The front shell of a switch body that plugs onto a barrel in the door. It houses the lock. Datum: the barrel's end shoulder, rearward positive; directions as seen from the front.

- Barrel tail: 16.6 mm across, with three lugs to radius 10 mm, 7.6 (top), 6.6 and 6.6 mm wide, 120 degrees apart.
- Locking ring: 23.6 mm across, from 2.8 to 8.0 mm. It pushes forward when locked. Its lever, 10.4 mm wide, reaches radius 24 mm at 29 degrees left of the top, and swings 20 degrees further left.
- Latch spring: 3.6 mm across, 13.9 mm below the axis, 5.1 mm back. It needs a seat 7.5 mm to the right and pushes with up to 10 N.
- Detent housing: 38 mm drum starting at 12.4 mm. Spigots 4.6 mm across stand 6.3 mm forward, 15.3 mm left and right, for 2.2 × 9.5 mm screws.
- Loads: 100 N pull, 3 N m.
- 100,000 a year.

Everything here can open along the axis, so a two-part mould is enough. The material is glass-filled polyamide: the drum is 38 mm across with 1.6 mm walls and a 2 mm floor.

The floor takes the torque. Its three lug ways have only 0.08 mm of play in width, and at 3 N m their flanks see about 40 MPa if all three share. A low collar in front seats on the barrel, and chamfers lead the lugs in.

The ring turns on the floor's rear face inside a guide wall 2 mm high. The lever's slot is open to the drum's rear edge, which avoids a slide. One end of it stops the lever when open; the other leaves 2 degrees for the lock to draw up. A small post and ledge seat the spring.

Two bosses take the spigots in 4.8 mm sockets, and the screw heads sink 2.8 mm into the front.

CAD program (CadQuery, mm):

```python
"""Coupling cup.

The origin lies on the axis in the floor's front face, 0.8 mm behind the barrel's end shoulder.
z runs rearward and y up, so +x is left as seen from the front.
Of CUP_AT and HOUSING_AT only the difference counts here.
"""

import cadquery as cq

DRAFT = 0.6
PLAY = 0.15  # a side, between mouldings that run in each other
FIT = 0.08  # in all, on the width of the lugs that carry the torque
CUP_AT = -24.3
HOUSING_AT = -12.7
TAIL_R = 8.3
LUG_R = 10
LUG_WIDTHS = (7.6, 6.6, 6.6)
LEAD_IN = 0.6
DRUM_R, DRUM_WALL, CUP_FLOOR, CUP_COLLAR, CUP_COLLAR_R = 19, 1.6, 2, 0.8, 11.2
CUP_L = HOUSING_AT - CUP_AT
SCREW_X, SCREW_RECESS, SCREW_SEAT = 15.3, 5.2, 2.8
SCREW_HOLE = 2.5
SPIGOT_D = 4.6
SPIGOT_L = 6.3
LEVER_W, LEVER_R, LEVER_ANGLE, LEVER_SWING = 10.4, 24, -29, 20
LEVER_RESERVE = 2  # degrees that the slot leaves for the wedges to draw up
RING_R = 11.8
LATCH_X = 4.5
LATCH_Y = -13.9
LATCH_SPRING = (0.45, 3.6, 10, 14.5, 12)


def level(z):
    return cq.Workplane("XY", origin=(0, 0, z))


def lug_way(width, reach, play):
    """The way that one lug of the quick release passes through."""
    way = cq.Workplane("XY").box(width + 2 * play, 2 * reach, CUP_FLOOR, centered=(True, False, False))
    return way.intersect(cq.Workplane("XY").circle(reach).extrude(CUP_FLOOR))


def lever_slot():
    depth = CUP_L - CUP_FLOOR
    first, last = (
        level(CUP_L)
        .center(0, LEVER_R / 2)
        .rect(LEVER_W + 0.2, LEVER_R)
        .extrude(-depth, taper=DRAFT)
        .rotate((0, 0, 0), (0, 0, 1), angle)
        for angle in (LEVER_ANGLE + LEVER_RESERVE, LEVER_ANGLE - LEVER_SWING)
    )
    core = level(CUP_L).circle(RING_R - 0.5).extrude(-depth, taper=-DRAFT)
    return first.union(last).cut(core)


inside, bore, seat_x = DRUM_R - DRUM_WALL, TAIL_R + PLAY, LATCH_X - LATCH_SPRING[4]

cup = (
    cq.Workplane("XZ")
    .polyline([
        (bore, 0), (bore + LEAD_IN, -CUP_COLLAR), (CUP_COLLAR_R, -CUP_COLLAR), (CUP_COLLAR_R, 0),
        (DRUM_R - 0.2, 0), (DRUM_R, CUP_FLOOR), (DRUM_R - 0.15, CUP_L), (inside + 0.1, CUP_L),
        (inside, CUP_FLOOR), (bore, CUP_FLOOR),
    ])
    .close()
    .revolve(360, (0, 0, 0), (0, 1, 0))
    .edges("%CIRCLE")
    .filter(lambda e: abs(e.radius() - (DRUM_R - 0.2)) < 0.01)
    .fillet(0.8)
)

# guide wall for the locking ring
latch_gap = level(CUP_FLOOR).center(LATCH_X / 2, LATCH_Y).rect(-2 * seat_x + LATCH_X, 12).extrude(2)
guide = level(CUP_FLOOR).circle(RING_R + 1.5).circle(RING_R + PLAY).extrude(2).cut(latch_gap)
cup = cup.union(guide)

# seat of the latch spring
for x, y, width, height in (
    (seat_x - 0.7, LATCH_Y + 0.7, 1.4, 6),
    (seat_x + 0.5, LATCH_Y + LATCH_SPRING[1] / 2 + 0.7, 3, 1.1),
):
    cup = cup.union(level(CUP_FLOOR).center(x, y).rect(width, height).extrude(4.5, taper=DRAFT))

screws = [(-SCREW_X, 0), (SCREW_X, 0)]
cup = cup.union(
    level(CUP_FLOOR)
    .pushPoints(screws)
    .circle(SCREW_X - RING_R - PLAY - 0.05)
    .extrude(CUP_L - CUP_FLOOR - 2, taper=DRAFT)
)

cup = cup.cut(lever_slot())

for i, width in enumerate(LUG_WIDTHS):
    way = lug_way(width, LUG_R + PLAY, FIT / 2)
    cup = cup.cut(way.rotate((0, 0, 0), (0, 0, 1), 120 * i))

for i, width in enumerate(LUG_WIDTHS):  # the ways open out through the collar
    side = (width + FIT) / 2
    opening = (
        cq.Workplane("XZ")
        .polyline([(side, 0), (-side, 0), (-side - LEAD_IN, -CUP_COLLAR), (side + LEAD_IN, -CUP_COLLAR)])
        .close()
        .extrude(-CUP_COLLAR_R - 1)
    )
    cup = cup.cut(opening.rotate((0, 0, 0), (0, 0, 1), 120 * i))

# head recess, screw hole, socket for the housing's spigot
for z, d, depth in (
    (0, SCREW_RECESS, SCREW_SEAT),
    (0, SCREW_HOLE, CUP_L - SPIGOT_L),
    (CUP_L, SPIGOT_D + 0.2, -SPIGOT_L),
):
    cup = cup.cut(level(z).pushPoints(screws).circle(d / 2).extrude(depth, taper=DRAFT))

result = cup
```
